A toy robot of 7 N seems to run on tracks, and this is the outer shell of the right one. Distances are from the robot's middle, the floor and the shell's upright seam. A 36 × 7 mm tyre turns inside, 40 mm behind the middle and centred 6.6 mm outside the seam; its 3 mm axle ends 15.2 mm outside the seam. The inner shell's screw wells end 8 mm across the seam, with sockets 4.8 mm wide and 1 mm deep, at (−20, 19), (41, 52.5) and (−16, 80), rearward and up. From 31 mm up, the inner shell's 0.8 mm tongue stands 1.2 mm across the seam, 1.1 mm inside the outline. Two glued trims locate by 2.4 mm pegs, 2.5 mm long: one at (−40, 22), the other at (−33.4, 52.4) and (−29.6, 61.6). A screwdriver must pass at (−6, 38) and (14, 38). The shell must clear hard floors by 1 mm. If the robot rears by 14° against a wall, it must rest here, off its tyres. Sideways there are 37 mm from the seam. It will be dropped. 60,000 a year.

Only the tyre may touch the floor, yet the shell must look like a running track. I mould tread ribs at a 4.6 mm pitch round a band, keep them about 1.5 mm above the floor, and leave them out at the wheel. There a slot reaches 10.9 mm from the seam and clears the tyre's side by 0.8 mm. Behind the wheel the band rises at 14° to catch a rearing robot. At that tilt the band reaches 17 mm below the axle and the tyre 18 mm, so the band alone would hang 1 mm above the floor and leave the robot on its tyres. Just behind the slot, 57.5 mm behind the middle, I therefore set a rib 1.5 mm proud of the band, which lifts the tyre by nearly 0.5 mm.

ABS takes the drops, with walls of about 1.5 mm. A boss with a 3.8 mm bore surrounds the last 3.8 mm of the axle without touching it. In a fall it catches the axle's end after 0.4 mm, so the gearbox doesn't take the whole blow.

Three 4.6 mm bosses fit the inner shell's sockets and line up the halves. Two imitation wheels, 43 and 24 mm across, stand out to 27 and 25 mm from the seam. The driver's holes lie in the larger one. All of it draws square to the seam, in a two-plate mould.

The model, in CadQuery:

```python
"""Right housing outer.

Drawn as the left one, with x rearward from the robot's middle, y up from the floor and z outward from the seam; then mirrored, so in the result x runs forward.
"""

from math import cos, radians, sin, tan
import cadquery as cq

WALL, PLATE = 1.5, 1.8  # of the shells, and of flat pieces that carry load
DRAFT = 1.0
FINE_DRAFT = 0.6  # on ribs, bosses and bores
LIP, LIP_HEIGHT, SEAM_WALL = 1.05, 1.2, 2  # step lap between two shells, and the wall that carries its tongue
RECESS = 0.3  # seat of a trim panel
HOUSING_OUT = 19.5
HOUSING_RIM = [(-70, 4.7, 24), (74, 4.7, 24), (36, 95.5, 18), (-2, 96, 150), (-39, 92.5, 14)]
HOUSING_EDGE = 4
HOUSING_SIDE = 1.4  # wall of the flat sides
SIDE_PANEL_INSET, SIDE_PANEL_OUT = 7.5, 22
BIG_HUB, BIG_HUB_D, BIG_HUB_OUT, BIG_HUB_SLOPE = (4, 48), 43, 27, 45
TOE_HUB, TOE_HUB_D, TOE_HUB_OUT, TOE_HUB_SLOPE = (-37, 29), 24, 25, 25
TREAD_HALF_WIDTH, TREAD_PROUD, TREAD_TOP = 12.7, 2.2, 31
HEEL_START, HEEL_RISE, HEEL_LENGTH, HEEL_R = (48, HOUSING_RIM[0][1]), 14, 24, 14
CLEAT_D, CLEAT_PITCH = 3.2, 4.6
HEEL_RIB = (57.5, 5)  # stands lower than the tread's other ribs on the heel, and takes the rearing robot off its tyres
SCREW_D = 2.3
PILOT, CLEAR, HEAD_ROOM = 1.85, 2.6, 5
BOSS_D = 2 * SCREW_D
HOUSING_SCREWS = [(x, y, 7, 20.4) for x, y in ((-20, 19), (41, 52.5), (-16, 80))]
PIN_D = 2.4  # locating pegs of the trims
HOUSING_MOUNTS = [(-6, 38), (14, 38)]
HUB_DISH_D, HUB_NAVE_D = 38, 14
SIDE_TRIM_AT = (-31.5, 57)
SIDE_TRIM_TURN = 68
TOE_TRIM_AT = (-40, 22)
AXLE_D = 3
AXLE_Y = 40
TYRE_D = 36
TYRE_WIDTH = 7
WHEEL_HUB = (6.5, 8.4)
WHEEL_Z = -WHEEL_HUB[1] / 2 - 0.2
WHEEL_SLOT, SLOT_DRAFT = (14, 15.5, 9), 3  # how far it reaches ahead of the axle, behind it, and above the floor
GEARBOX_OUT = 2.2


def oblong(x0, x1, y0, y1, r=0):
    return [(x0, y0, r), (x1, y0, r), (x1, y1, r), (x0, y1, r)]


def legs(corners):
    """Each corner with its radius and the directions to its two neighbours."""
    points = [cq.Vector(x, y, 0) for x, y, _ in corners]
    for k, (p, corner) in enumerate(zip(points, corners)):
        yield p, corner[2], (points[k - 1] - p).normalized(), (points[(k + 1) % len(points)] - p).normalized()


def inset(corners, by):
    """A counter-clockwise outline moved inward."""
    moved = []
    for p, r, back, on in legs(corners):
        a, b = cq.Vector(back.y, -back.x, 0), cq.Vector(-on.y, on.x, 0)
        q = p + (a + b) * (by / (1 + a.dot(b)))
        moved.append((q.x, q.y, r and max(r - by * (1 if on.cross(back).z > 0 else -1), 0.3)))
    return moved


def outline(corners, z=0):
    """Straights and tangent arcs through the corners."""
    bends, lift = [], cq.Vector(0, 0, z)
    for p, r, back, on in legs(corners):
        half, p = back.getAngle(on) / 2, p + lift
        bends.append((p + back * (r / tan(half)), p + (back + on).normalized() * (r / sin(half) - r), p + on * (r / tan(half)), r))
    edges = []
    for (start, middle, end, r), following in zip(bends, bends[1:] + bends[:1]):
        if r:
            edges.append(cq.Edge.makeThreePointArc(start, middle, end))
        edges.append(cq.Edge.makeLine(end, following[0]))
    return cq.Wire.assembleEdges(edges)


def prism(corners, z0, z1, draft=DRAFT):
    """The outline at z0, drawn to z1 and narrowing by the draft."""
    if not draft:
        solid = cq.Solid.extrudeLinear(outline(corners, z0), [], cq.Vector(0, 0, z1 - z0))
    else:
        narrowed = inset(corners, abs(z1 - z0) * tan(radians(draft)))
        solid = cq.Solid.makeLoft([outline(corners, z0), outline(narrowed, z1)], True)
    return cq.Workplane(obj=solid)


def peg(x, y, d, tip, root, draft=FINE_DRAFT):
    """A round post or core pin, d across at its tip and thickening toward its root."""
    length = abs(root - tip)
    place = cq.Plane(origin=(x, y, tip), xDir=(0.6, 0.8, 0), normal=(0, 0, root - tip))
    if not draft:
        solid = cq.Solid.makeCylinder(d / 2, length)
    else:
        solid = cq.Solid.makeCone(d / 2, d / 2 + length * tan(radians(draft)), length)
    return cq.Workplane(obj=solid.moved(place.location))


def turned(profile, x=0, y=0):
    """A profile of (radius, z) revolved about an upright axis."""
    plane = cq.Plane(origin=(x, y, 0), xDir=(0.6, 0.8, 0), normal=(0.8, -0.6, 0))
    return cq.Workplane(plane).polyline(profile).close().revolve(360, (0, 0), (0, 1))


def polar(radius, angle, about=(0, 0)):
    return about[0] + radius * cos(radians(angle)), about[1] + radius * sin(radians(angle))


TREAD_RIM = [HOUSING_RIM[0], (*HEEL_START, HEEL_R), (*polar(HEEL_LENGTH, HEEL_RISE, HEEL_START), HEEL_R), *HOUSING_RIM[2:]]


def housing_skin(wall=0):
    """The outer half of a track housing with its tread band; it carries a panel and two imitation wheels."""
    rim, flat = inset(HOUSING_RIM, wall), wall * HOUSING_SIDE / WALL
    skin = prism(inset(rim, -3 * tan(radians(2))), -3, HOUSING_OUT - flat, 2)
    skin = skin.faces(">Z").edges().fillet(HOUSING_EDGE + 1 - wall)
    band = prism(inset(TREAD_RIM, wall - TREAD_PROUD), -3, TREAD_HALF_WIDTH - wall)
    skin = skin.union(band.intersect(prism(oblong(-90, 90, -10, TREAD_TOP - wall), -4, 20)))
    skin = skin.union(prism(inset(HOUSING_RIM, SIDE_PANEL_INSET - 0.4 + wall / 2), HOUSING_OUT - 0.5 - flat, SIDE_PANEL_OUT - flat, 40))
    for (x, y), d, out, slope in ((BIG_HUB, BIG_HUB_D, BIG_HUB_OUT, BIG_HUB_SLOPE), (TOE_HUB, TOE_HUB_D, TOE_HUB_OUT, TOE_HUB_SLOPE)):
        skin = skin.union(peg(x, y, d - 2 * wall * tan(radians(45 - slope / 2)), out - wall, HOUSING_OUT - 0.5 - flat, slope))
    return skin


def lip_groove(rim):
    return prism(inset(rim, LIP), -1, LIP_HEIGHT + 0.1).cut(prism(inset(rim, SEAM_WALL + 0.2), -2, 3, 0))


def bosses(screws, root=60):
    return [peg(x, y, BOSS_D, meet, root) for x, y, meet, _ in screws]


def pilots(screws):
    """Pilot holes with their lead-in."""
    return [turned([(0, meet - 1), (CLEAR / 2, meet - 1), (CLEAR / 2, meet), (PILOT / 2, meet + 0.5), (PILOT / 2 - (end - meet) * tan(radians(FINE_DRAFT)), end), (0, end)], x, y)
            for x, y, meet, end in screws]


def wheel_slot():
    """In the outer half's heel"""
    ahead, behind, top = WHEEL_SLOT
    return prism(oblong(AXLE_Y - ahead, AXLE_Y + behind, -2, top), -3, GEARBOX_OUT - WHEEL_Z + TYRE_WIDTH / 2 + 0.8, SLOT_DRAFT)


def cleats():
    """The tread's ribs, evenly spaced from the toe round under the housing."""
    path, clear = outline(inset(TREAD_RIM, 0.6 - TREAD_PROUD)), CLEAT_D / 2 + 0.5
    length = path.Length()
    spots = [path.positionAt(k * CLEAT_PITCH / length) for k in range(int(length / CLEAT_PITCH))]
    at_wheel = lambda p: -WHEEL_SLOT[0] - clear < p.x - AXLE_Y < WHEEL_SLOT[1] + clear
    places = [(p.x, p.y) for p in spots if p.y < TREAD_TOP - 1.5 and not at_wheel(p)] + [HEEL_RIB]
    return [peg(x, y, CLEAT_D - 0.4, TREAD_HALF_WIDTH - 0.4, -1, DRAFT) for x, y in places]


def housing_shell(inside):
    """The skin with its ribs, cut at the seam and hollowed; bosses end inside the wall."""
    shell = housing_skin()
    for cleat in cleats():
        shell = shell.union(cleat)
    shell = shell.intersect(cq.Workplane().box(600, 600, 100, centered=(True, True, False)))
    shell = shell.cut(housing_skin(WALL))
    limit = housing_skin(1.2)
    for feature in inside:
        shell = shell.union(feature.intersect(limit))
    return shell


SIDE_TRIM_PEGS = [(5, 0), (-5, 0)]


def make_left_housing_outer():
    shell = housing_shell([*bosses(HOUSING_SCREWS), peg(AXLE_Y, TYRE_D / 2, WHEEL_HUB[0], GEARBOX_OUT + WHEEL_HUB[1] + 0.8, 40)])
    shell = shell.cut(wheel_slot())
    shell = shell.cut(peg(AXLE_Y, TYRE_D / 2, AXLE_D + 0.8, SIDE_PANEL_OUT - PLATE, 0))  # the boss catches the axle's end in a fall
    for pilot in pilots(HOUSING_SCREWS):
        shell = shell.cut(pilot)
    shell = shell.cut(lip_groove(HOUSING_RIM).intersect(prism(oblong(-90, 90, TREAD_TOP - 2.5, 110), -5, 5, 0)))
    shell = shell.cut(peg(*BIG_HUB, HUB_DISH_D, BIG_HUB_OUT - RECESS, 30, 0))
    shell = shell.union(peg(*BIG_HUB, HUB_NAVE_D - 2, BIG_HUB_OUT + 0.2, BIG_HUB_OUT - 0.9, 45))
    for x, y in HOUSING_MOUNTS:
        shell = shell.cut(peg(x, y, HEAD_ROOM + 0.6, 20, 30, 0))  # the driver's way to the chassis screws
    shell = shell.cut(peg(*TOE_TRIM_AT, PIN_D + 0.1, 20, 30, 0))
    side_trim_holes = (
        cq.Workplane("XY", origin=(*SIDE_TRIM_AT, SIDE_PANEL_OUT - 3))
        .transformed(rotate=(0, 0, SIDE_TRIM_TURN))
        .pushPoints(SIDE_TRIM_PEGS)
        .circle((PIN_D + 0.1) / 2)
        .extrude(4)
    )
    return shell.cut(side_trim_holes)


result = make_left_housing_outer().mirror("YZ")
```
